- 10,000 a year. Carries each dose from a pump's cock to a vessel beside the bottle.
- Datum: centre of the floor of the cock's socket, 67 mm from the bottle's axis. The socket is horizontal, 4.9 mm in bore and 10 mm deep.
- The outlet points straight down, 97.5 mm ahead of the datum and 37 mm below it. A nozzle with a 3 mm spigot is fixed in it, and a cap with a 4.75 mm socket grips its last 3 mm.
- A cover hides most of the tube from above and the sides. Its lower rim rises to 1.6 mm above the datum at 62 mm ahead. At 77.5 mm ahead a pad in its ceiling is 9.2 mm above the datum, and clips below hold a 5 mm tube against it.
- A cap's tether hangs on the tube 31 mm ahead by a 5.1 mm eye.
- 2 bar, aqueous reagents of pH 4 to 11, ethanol, steam at 121 °C.
- Air left inside spoils the first dose, so the content should be small.

FEP resists the reagents and steam, and unlike PTFE it melts, so the tube can be extruded, bent hot and welded to its nozzle.

The outside is 5 mm, a 0.1 mm press in the socket. A 3 mm bore leaves 1 mm of wall, which 2 bar loads to 0.2 × 3 / 2 = 0.3 MPa. Over 133 mm of length it holds 133 × 7.1 mm² = 0.9 mL, which the first stroke must fill before dosing. A 4 mm bore would hold 1.7 mL.

The path starts with 34 mm of straight tube, for socket and tether. It then climbs at 9.5°. If it ran on level, its underside would hang 4.1 mm below the cover's rim; climbing, it hangs at most about 0.3 mm below. The climb also brings the tube up to the pad.

One bend of 99.5° turns it straight down. All bends have a 20 mm radius, four times the diameter, so that the tube does not kink. The last 23.7 mm are straight, which lets the cap slide on and off.

CAD program (build123d, mm):

```python
"""Discharge tube."""

from math import cos, radians, sin
from build123d import *

FLOW_Z = 54
SELECTOR_Y = -12
SELECTOR_L = 65
TUBE_D = 5
TUBE_BORE = 3
TUBE_IN = 10
TUBE_RUN, TUBE_RISE, TUBE_R = 34, 9.5, 20
TIP_Y, TIP_Z = -164.5, 17
TUBE_Y = SELECTOR_Y - SELECTOR_L + TUBE_IN
TUBE_SLANT = (TUBE_Y - TIP_Y - TUBE_RUN - TUBE_R * (1 + 2 * sin(radians(TUBE_RISE)))) / cos(radians(TUBE_RISE))

with BuildPart() as piece:
    with BuildLine(Plane.YZ) as path:
        run = Line((0, 0), (-TUBE_RUN, 0))
        rise = JernArc(run @ 1, run % 1, TUBE_R, -TUBE_RISE)
        slant = Line(rise @ 1, rise @ 1 + rise % 1 * TUBE_SLANT)
        bend = JernArc(slant @ 1, slant % 1, TUBE_R, 90 + TUBE_RISE)
        Line(bend @ 1, (TIP_Y - TUBE_Y, TIP_Z - FLOW_Z))
    with BuildSketch(Plane.XZ):
        Circle(TUBE_D / 2)
        Circle(TUBE_BORE / 2, mode=Mode.SUBTRACT)
    sweep(path=path.line)

result = piece.part
```
